Design the foot of a 236 kg welding robot, 200 a year. Measure from the swivel axis and the pedestal face. The pedestal has M16 anchors on a 280 mm square and 12 mm pins 155 mm either side of the axis. At 210 mm height a gear case, 270 mm round with a nose 122 mm wide over the motor, bolts on with ten M10 on a 230 mm circle and two 8 mm dowels. A motor hangs from it, 75 mm off the axis towards a connector panel. It is 100 mm square and 180 mm long, with sockets standing 16 mm out on the left as one faces the panel from outside; its shaft and pinion stand 38 mm up into the case. The panel, 216 × 160 mm, seats 245 mm from the axis, centred 108 mm up, on six M5. Inside, an M5 earth screw and an M5 cable clip face the panel: the earth 82 mm to the sockets' side, 200 mm out and 54 mm up, the clip 64 mm to the other side, 149 mm out and 60 mm up.

The motor must come out with the base still anchored, and cables must rise up the axis. Expect 4 kN m of tilting moment and 1.8 kN m of twist in a crash, in a dusty shop.

The base never moves, so weight does no harm and grey iron is the natural choice. Sand casting round one core gives column, connector box and foot in one piece. Tilted square to a side, the anchors see about 4,000 / 0.28 / 2 = 7 kN each; tilted over a corner, as the arm swings round, one sees 4,000 / 0.396 = 10 kN. The foot is 340 mm square and 22 mm thick.

The deck is 28 mm thick, and 26 mm where the connector box's room runs under it, because the M10 holes are drilled 22 mm deep. The column's wall grows from about 10 mm at the top to 14 mm at the foot, which is also its draft.

Motor removal shapes the rest. Over a closed 14 mm floor the motor could drop only 16 mm, and its shaft stands 38 mm up. A well cut through the sole lets it drop 30 mm. A sloping hood between deck and box then gives it room to tip back, and it leaves by the 186 × 130 mm panel window. The well ends 215 mm from the axis, 45 mm past the foot's edge, so the pedestal must run on under the box, to 245 mm, to keep the dust out. Sole, deck and panel seat are milled, with 3 mm of stock on each.

CAD program (build123d, mm):

```python
"""Base."""

import math
from collections import namedtuple
from functools import cache
from build123d import *

UP, DOWN = (Align.CENTER, Align.CENTER, Align.MIN), (Align.CENTER, Align.CENTER, Align.MAX)
CUT = Mode.SUBTRACT
WAYS = {"+X": (1, 0, 0), "-X": (-1, 0, 0), "+Y": (0, 1, 0), "-Y": (0, -1, 0), "+Z": (0, 0, 1), "-Z": (0, 0, -1)}


def facing(origin, normal, x="+X"):
    """A frame on a face: its z is the face's normal."""
    return Plane(origin, x_dir=WAYS.get(x, x), z_dir=WAYS.get(normal, normal)).location


def polar(radius, angle):
    return radius * math.cos(math.radians(angle)), radius * math.sin(math.radians(angle))


def ring(circle, count, start=0):
    return tuple(polar(circle / 2, start + 360 * k / count) for k in range(count))


def grid(xs, ys):
    return tuple((x, y) for x in xs for y in ys)


def corners(x0, x1, y0, y1, r):
    return (x0 + r, y0 + r, r), (x1 - r, y0 + r, r), (x1 - r, y1 - r, r), (x0 + r, y1 - r, r)


FLOOR = Location()  # on the pedestal's face; z is the swivel axis, and y points at the panel
STOCK = 3  # on the machined faces of castings; the patterns' inside corners are drawn without their fillets
PITCH = {3: 0.5, 4: 0.7, 5: 0.8, 6: 1, 8: 1.25, 10: 1.5, 12: 1.75}
TAP_DRILL = {3: 2.5, 4: 3.3, 5: 4.2, 6: 5, 8: 6.8, 10: 8.5, 12: 10.2}
Bolts = namedtuple("Bolts", "seat spots m grip length kind washer", defaults=["Screw", 0])  # seat: the tapped face; washer: its thickness
Plug = namedtuple("Plug", "name across along deep")
MEGA_FIT = Plug("Mega-Fit 2x3", 13, 18.4, 11)
MINI_FIT = Plug("Mini-Fit 2x3", 9.6, 13.8, 9)
Motor = namedtuple("Motor", "side flange stator brake encoder pilot circle m shaft reach key key_from neck plug", defaults=[MINI_FIT])  # neck: from the face to the shaft's shoulder
SWIVEL_MOTOR = Motor(100, 10, 113, 37, 30, 95, 115, 8, 19, 34.5, 6, 9, 8, MEGA_FIT)  # 1.5 kW
Reducer = namedtuple("Reducer", "flange thick circle m body depth high out out_circle out_count out_m shaft bore hub hub_circle hub_m hub_depth")
SWIVEL_UNIT = Reducer(250, 20, 230, 10, 200, 36, 36, 176, 140, 12, 10, 58, 48, 76, 62, 5, 42)
DOWEL = 8
DOWEL_LENGTH = 20
Pair = namedtuple("Pair", "module pinion wheel width hub")  # spur gears ahead of a hollow reducer
SWIVEL_PAIR = Pair(2, 20, 55, 16, 34)
Tube = namedtuple("Tube", "outside inside seal")  # cable guide in a hollow reducer, and its lip seal
SWIVEL_TUBE = Tube(40, 33, 52)


def centres(pair):
    return pair.module * (pair.pinion + pair.wheel) / 2


def single(seat, m, grip, length, kind="Screw"):
    return Bolts(seat, ((0, 0),), m, grip, length, kind)


FOOT_SIDE, FOOT_HIGH, FOOT_CORNER, ANCHOR_SQUARE, ANCHOR_HOLE, ANCHOR_SEAT, ANCHOR_SINK = 340, 22, 32, 280, 18, 36, 2
COLUMN_R, BASE_TOP, BASE_WALL, BASE_FLOOR, BASE_DECK = 135, 210, 10, 14, 28
FOOT_PINS, CLAMP_HOLE, RELIEF = grid((-155, 155), (-70, 70)), 8, (14, 4)  # holes that also hold an iron casting on the mill
FOOT_DOWEL, FOOT_DOWELS = 12, ((-155, 0), (155, 0))  # reamed for the cell's two locating pins
WELL_END, HOOD, HOOD_HALF = 215, ((151, 181), (128.5, 209)), 53  # the swivel motor drops into a well in the sole, tips back under a hood and leaves by the panel's window
BOX_HALF, BOX_OUT, BOX_TOP = 116, 245, 194  # connector box
SWIVEL_CASE = facing((0, 0, BASE_TOP), "+Z", "+Y")  # x points at the motor
GearCase = namedtuple("GearCase", "radius high floor room circle m grip length unit motor pair tube ports washer", defaults=[0])
SWIVEL_GEARS = GearCase(COLUMN_R, 76, 14, 178, 230, 10, 30, 45, SWIVEL_UNIT, SWIVEL_MOTOR, SWIVEL_PAIR, SWIVEL_TUBE, (60, -60))
PANEL_THICK = 4
GASKET_GAP = 1.6
PANEL = facing((0, BOX_OUT + GASKET_GAP, 108), "+Y", "-X")
PANEL_WINDOW = (186, 130)
PANEL_BOLTS = Bolts(PANEL * Pos(0, 0, -GASKET_GAP), grid((-100, 100), (-66, 0, 66)), 5, PANEL_THICK + GASKET_GAP, 12, "Cover screw")
LOCK_WASHER = (5.3, 10, 0.6)  # DIN 6798 A
EARTH_BOLT = single(facing((82, 200, 54), "+Y"), 5, LOCK_WASHER[2] + 1, 10)


def gear_case_bolts(seat, case):
    return Bolts(seat, ring(case.circle, 12, 15)[1:-1], case.m, case.grip, case.length, washer=case.washer)


def dowel_spots(case):
    return tuple(polar(case.circle / 2, a) for a in (90, 240))


SWIVEL_CASE_BOLTS = gear_case_bolts(SWIVEL_CASE, SWIVEL_GEARS)
Clip = namedtuple("Clip", "seat d")
CLIP_LEG = 2
BASE_CLIP = Clip(facing((-64, 149, 60), "+Y", "+Z"), 18)


def clip_bolt(clip):
    return single(clip.seat, 5, CLIP_LEG, 10)


def outline(discs, inset=0):
    """The face inside a band laid round the discs."""
    discs = [(Vector(x, y), r - inset) for x, y, r in discs]
    runs = []
    for (a, ra), (b, rb) in zip(discs, discs[1:] + discs[:1]):
        normal = math.degrees(math.atan2((b - a).Y, (b - a).X) - math.acos((ra - rb) / (b - a).length))
        runs.append((a + Vector(polar(ra, normal)), b + Vector(polar(rb, normal)), normal))
    edges = []
    for (centre, r), (_, start, before), (end, on, after) in zip(discs, runs[-1:] + runs, runs):
        sweep = (after - before) % 360 if r > 0 else -((before - after) % 360)
        edges += [Edge.make_three_point_arc(start, centre + Vector(polar(r, before + sweep / 2)), end), Edge.make_line(end, on)]
    return Face(Wire(edges))


def oblong(wide, high, r):
    return corners(-wide / 2, wide / 2, -high / 2, high / 2, r)


def level(z, discs, inset=0, seat=FLOOR):
    return seat * Pos(0, 0, z) * outline(discs, inset)


def spin(points, seat=FLOOR, mode=Mode.ADD):
    """Revolves a half section (radius, z) about the seat's z."""
    revolve(seat * Face(Wire.make_polygon([(r, 0, z) for r, z in points])), Axis(seat), mode=mode)


def boss(seat, d, high, draft=3, mode=Mode.ADD):
    """A round boss whose top is the seat; it widens downward."""
    spin([(0, 0), (d / 2, 0), (d / 2 + high * math.tan(math.radians(draft)), -high), (0, -high)], seat, mode)


def block(seat, discs, top, bottom, mode=Mode.ADD):
    extrude(level(bottom, discs, seat=seat), top - bottom, dir=Axis(seat).direction, mode=mode)


def holes(seat, spots, d, depth, above=0):
    with Locations(*[seat * Pos(x, y, above) for x, y in spots]):
        Cylinder(d / 2, depth + above, align=DOWN, mode=CUT)


def face_off(seat, wide=1400, high=1400):
    """Takes the stock off a face."""
    with Locations(seat):
        Box(wide, high, 4 * STOCK, align=UP, mode=CUT)


def tap_depths(bolts):
    """Depth of the thread, and of the drill's full diameter."""
    thread = bolts.length - bolts.grip - bolts.washer + 2.5 * PITCH[bolts.m]
    return thread, thread + 2 * PITCH[bolts.m]


def tapped(bolts):
    thread, drill = tap_depths(bolts)
    major, minor = bolts.m / 2, TAP_DRILL[bolts.m] / 2
    section = [(0, 0.5), (major, 0.5), (major, -thread), (minor, -thread), (minor, -drill), (0, -drill - minor * math.tan(math.radians(20)))]
    with Locations(*[bolts.seat * Pos(x, y) for x, y in bolts.spots]):
        add(Solid.revolve(Face(Wire.make_polygon([(r, 0, z) for r, z in section])), 360, Axis.Z), mode=CUT)


def relieved(seat, spots):
    """Room under a face for the heads of the screws that hold it on the mill."""
    d, depth = RELIEF
    for x, y in spots:
        spin([(0, 0), (d / 2, 0), (d / 2, -depth), (0, -depth - 0.3 * d)], seat * Pos(x, y), CUT)


def motor_way(case):
    """The opening that a gear case's motor hangs through."""
    half = case.motor.side / 2 + 3
    return corners(0, centres(case.pair) + half, -half, half, 10)


def motor_hatch(case):
    """The well in the sole; it is wider on the side of the motor's sockets."""
    half = case.motor.side / 2 + 4
    return corners(centres(case.pair) - half - 6, WELL_END, -half - 15, half, 10)


def hood(wall=0):
    """The slope from the deck's opening down to the connector box."""
    faces = [level(z, corners(-HOOD_HALF, HOOD_HALF, 90, y, 10), -wall) for y, z in HOOD]
    loft(faces, ruled=True)


@cache
def base_skin():
    with BuildPart() as skin:
        foot = oblong(FOOT_SIDE, FOOT_SIDE, FOOT_CORNER)
        loft([level(-STOCK, foot), level(FOOT_HIGH, foot, 1)], ruled=True)
        fillet(skin.edges().group_by(Axis.Z)[-1], 4)
        column = gear_case_outline(SWIVEL_GEARS)
        loft([level(10 - BASE_TOP, column, -5, SWIVEL_CASE), level(STOCK, column, 0, SWIVEL_CASE)], ruled=True)
        with BuildPart() as box:
            plan = corners(-BOX_HALF, BOX_HALF, 20, BOX_OUT + STOCK, 8)
            loft([level(-STOCK, corners(-BOX_HALF - 4, BOX_HALF + 4, 20, BOX_OUT + STOCK, 8)), level(BOX_TOP, plan)], ruled=True)
            fillet(box.edges().group_by(Axis.Z)[-1], 4)
        hood(BASE_WALL + 2)
    return skin.part


@cache
def base_room():
    with BuildPart() as room:
        with Locations((0, 0, BASE_FLOOR)):
            Cylinder(COLUMN_R - BASE_WALL + 1, BASE_TOP - BASE_DECK - BASE_FLOOR, align=UP)
        block(FLOOR, corners(BASE_WALL - BOX_HALF, BOX_HALF - BASE_WALL, 30, BOX_OUT - 14, 12), BOX_TOP - BASE_WALL, BASE_FLOOR)
        fillet(room.edges().group_by(Axis.Z)[0], 6)
        boss(SWIVEL_CASE * Pos(0, 0, 30), SWIVEL_UNIT.body, 60, 1.5)
        block(SWIVEL_CASE, motor_way(SWIVEL_GEARS), 30, -40)
        block(SWIVEL_CASE * Pos(0, 0, -BASE_TOP), motor_hatch(SWIVEL_GEARS), BASE_FLOOR + 2, -25)
        block(PANEL, oblong(*PANEL_WINDOW, 8), 25, -20)
        hood()
        block(BASE_CLIP.seat, corners(-52, 8, -8, 8, 5), 0, -16, CUT)
        block(EARTH_BOLT.seat, corners(-8, 30, -8, 8, 5), 0, -18, CUT)
    return room.part


def gear_case_outline(case):
    """Round, with a nose over the motor's corners."""
    x, y = centres(case.pair) + case.motor.side / 2 - 9, case.motor.side / 2 - 9
    return (0, 0, case.radius), (x, -y, 20), (x, y, 20)


with BuildPart() as base:
    add(base_skin())
    add(base_room(), mode=CUT)
    for seat in (facing((0, 0, 0), "-Z"), SWIVEL_CASE, PANEL_BOLTS.seat):
        face_off(seat)
    anchors = grid(*[(-ANCHOR_SQUARE / 2, ANCHOR_SQUARE / 2)] * 2)
    holes(Pos(0, 0, FOOT_HIGH), anchors, ANCHOR_HOLE, FOOT_HIGH)
    holes(Pos(0, 0, FOOT_HIGH), anchors, ANCHOR_SEAT, ANCHOR_SINK)
    holes(SWIVEL_CASE, dowel_spots(SWIVEL_GEARS), DOWEL, DOWEL_LENGTH / 2 + 2)
    holes(Pos(0, 0, FOOT_HIGH), FOOT_PINS, CLAMP_HOLE, FOOT_HIGH)
    relieved(Rot(180, 0, 0), FOOT_PINS)
    holes(Pos(0, 0, FOOT_HIGH), FOOT_DOWELS, FOOT_DOWEL, FOOT_HIGH)
    for bolts in (SWIVEL_CASE_BOLTS, PANEL_BOLTS, EARTH_BOLT, clip_bolt(BASE_CLIP)):
        tapped(bolts)

result = base.part
```
